A robot's front has white panels round a doorway. This black piece lies behind them, holds them together and shows as a dark line between them.

Datum: upright axis and floor; x sideways, y negative to the front.
- Lower panels: inner faces on a 192 mm radius, with peg pairs at x ±70, height 520 and x ±25, height 435; half-width 77 at 451 high, 122 at 614
- Outer panels, 3 mm thick: cut edge at height 396 on the centre line, then x ±83 at 448, ±137 at 614, ±146 at 780; their faces slant from y -197 at 392 high to -134 at 614 and -123 at 800
- Pegs on the two outer panels beside the doorway: x ±148 at 640, ±155 at 770; all pegs are 2.5 mm thick and 2.5 mm long
- Door: 186.5 mm radius, turning behind; doorway from 614 up
- A cap starts at 800
- Pull on any panel: 100 N
- 1,000 a year

One moulding can locate every pegged panel at once, so the gaps between them depend more on the tools than on the fitter. I use black PC-ABS, coloured through: the visible line needs no paint, and the thin uprights are tough.

The wall is 3 mm and follows the panels' inner faces with 0.15 mm for glue. Its back then lies at 188.85 mm, which leaves 2.35 mm to the turning door. A thicker wall would eat that gap.

Below 614 mm it is a closed sheet behind the lower panels. Above, two uprights flank the doorway, whose half-width grows from 131 mm toward 141 mm. They follow the outer panels' edge and show 6 to 7.5 mm of black. The doorway cuts their curved wall askew, so plain front edges would be bare corners of 43 to 47°, just where hands reach in. I round these edges to 1 mm. All round, the piece reaches about 17 mm behind the outer panels as a gluing land. Its hold against 100 N at a panel's far edge is to be tested.

Peg holes are 3 mm, so the panels can shift a little before the glue sets. Holes and doorway run front to back, the way the mould opens.

The part in build123d (millimetres):

```python
"""Door surround."""

import functools
import math
from build123d import *

WALL = 3
BOND = 0.15  # glue line
SEAM = 0.8
BODY = [(242, 238), (229, 317), (219, 397), (212, 490), (209, 600), (209.5, 735), (211, 870)]
BODY_Z1 = BODY[-1][1]
SILL_Z = 614
RECESS_R = 195
BEVEL = [(220, -305, -30), (345, -226, -30), (392, -197, -29), (450, -167, -24), (520, -147, -13), (614, -134, -2), (700, -127, 0), (800, -123, 0), (900, -122, 0)]
BEVEL_X, BEVEL_BLEND = 150, 12
HORN_Z = 800  # where the surround meets the cap
SHIELD = [(0, 396), (44, 408), (83, 448), (117, 520), (137, SILL_Z), (143, 700), (146, 780), (150, 815), (159, 836), (174, 850), (192, 866)]
SURROUND = [(0, 378), (52, 392), (97, 440), (133, 516), (154, SILL_Z), (160, 700), (163, HORN_Z - SEAM)]
DOORWAY_X = (131, 141)  # at the sill and under the cap
DOORWAY_EDGE_R = 1  # on the uprights' front edges, where hands reach in
PEG_D = 2.5
PEG_PLAY = 0.5
PEGS = {"bib": [(-70, 520), (70, 520)], "crescent": [(-25, 435), (25, 435)], "cheek": [(148, 640), (155, 770)]}  # as (x, height)
CAP_SLOPE = 12
UP = (Align.CENTER, Align.CENTER, Align.MIN)
FAR = 300  # beyond the skin
SHOULDER_PLANE = Plane(Pos(0, 0, BODY_Z1) * Rot(CAP_SLOPE, 0, 0))


def pair(x, y):
    return [(-x, y), (x, y)]


def inset(outline, depth):
    """A (radius, height) outline moved inward by depth, measured square to it."""
    near = [(outline[max(k - 1, 0)], outline[min(k + 1, len(outline) - 1)]) for k in range(len(outline))]
    return [(r - depth * round(math.hypot(1, (b[0] - a[0]) / (b[1] - a[1])), 2), z) for (r, z), (a, b) in zip(outline, near)]


def curve_through(outline):
    run = [sum(math.dist(a, b) for a, b in zip(outline, outline[1:k + 1])) / FAR for k in range(len(outline))]
    return Edge.make_spline([Vector(point) for point in outline], parameters=run)


def round_body(outlines, depth, past):
    """The solid inside these outlines, less depth, run on by past at both ends."""
    with BuildPart() as body:
        with BuildSketch(Plane.YZ):
            with BuildLine():
                curves = [curve_through(inset(outline, depth)) for outline in outlines]
                add(curves)
                low, high = curves[0] @ 0 - (curves[0] % 0) * past, curves[-1] @ 1 + (curves[-1] % 1) * past
                Polyline(curves[-1] @ 1, high, (0, high.Y), (0, low.Y), low, curves[0] @ 0)
            make_face()
        revolve(axis=Axis.Z)
    return body.part.rotate(Axis.Z, 90)


@functools.cache
def plain_body(depth):
    return round_body([BODY], depth, 8 + depth)


def bevel_section(k, depth):
    """All that lies in front of the bevel at its row k."""
    (z, y, rise), a, b = BEVEL[k], BEVEL[max(k - 1, 0)], BEVEL[min(k + 1, len(BEVEL) - 1)]
    x = min(max(z - SHIELD[0][1] + 30, 0), BEVEL_X)
    lean = (b[1] - a[1] + (b[2] - a[2]) * (x / BEVEL_X) ** 2) / (b[0] - a[0])
    y += depth * math.hypot(1, lean, 2 * rise * x / BEVEL_X**2)
    end = rise * (FAR / BEVEL_X) ** 2
    with BuildSketch(Plane.XY.offset(z)) as section:
        with BuildLine():
            Bezier((-FAR, y + end), (0, y - end), (FAR, y + end))
            Polyline((FAR, y + end), (FAR, -2 * FAR), (-FAR, -2 * FAR), (-FAR, y + end))
        make_face()
    return section.face().moved(Pos(0, 0, z))


@functools.cache
def front_body(depth):
    """The body with the shield's recess and its bevel."""
    with BuildPart() as scoop:
        loft([bevel_section(k, depth) for k in range(len(BEVEL))])
        Cylinder(RECESS_R - depth, 1000, rotation=(0, 0, 90), align=UP, mode=Mode.SUBTRACT)
    with BuildPart() as body:
        add(plain_body(depth))
        add(scoop.part, mode=Mode.SUBTRACT)
        split(bisect_by=SHOULDER_PLANE.offset(2 + depth), keep=Keep.BOTTOM)
        flank = body.faces().filter_by(GeomType.REVOLUTION).edges()
        fillet([edge for edge in body.faces().filter_by(GeomType.BSPLINE).edges() if any(edge.is_same(other) for other in flank)], BEVEL_BLEND - depth)
    return body.part


@functools.cache
def layer(body, outer, inner):
    """The wall of a body between two depths."""
    with BuildPart() as wall:
        add(body(outer))
        add(body(inner), mode=Mode.SUBTRACT)
    return wall.part


def shield_prism(half):
    """A U-shaped outline, drawn out from the middle through the front."""
    with BuildPart() as prism:
        with BuildSketch(Plane.XZ):
            with BuildLine():
                curve = Spline(*[(-x, z) for x, z in half[:0:-1]], *half)
                Line(curve @ 1, curve @ 0)
            make_face()
        extrude(amount=FAR)
    return prism.part


with BuildPart() as surround:
    add(layer(front_body, WALL + BOND, 2 * WALL + BOND))
    add(shield_prism(SURROUND), mode=Mode.INTERSECT)
    with BuildSketch(Plane.XZ):  # doorway and peg holes
        Polygon(*pair(DOORWAY_X[0], SILL_Z), *pair(DOORWAY_X[1], HORN_Z)[::-1], align=None)
        with Locations(*PEGS["bib"], *PEGS["crescent"], *[point for peg in PEGS["cheek"] for point in pair(*peg)]):
            Circle((PEG_D + PEG_PLAY) / 2)
    extrude(amount=FAR, mode=Mode.SUBTRACT)
    middles = pair(sum(DOORWAY_X) / 2, (SILL_Z + HORN_Z) / 2)  # of the uprights' edges, as (x, height)
    fillet([surround.edges().sort_by_distance((x, -RECESS_R, z))[0] for x, z in middles], DOORWAY_EDGE_R)

result = surround.part
```
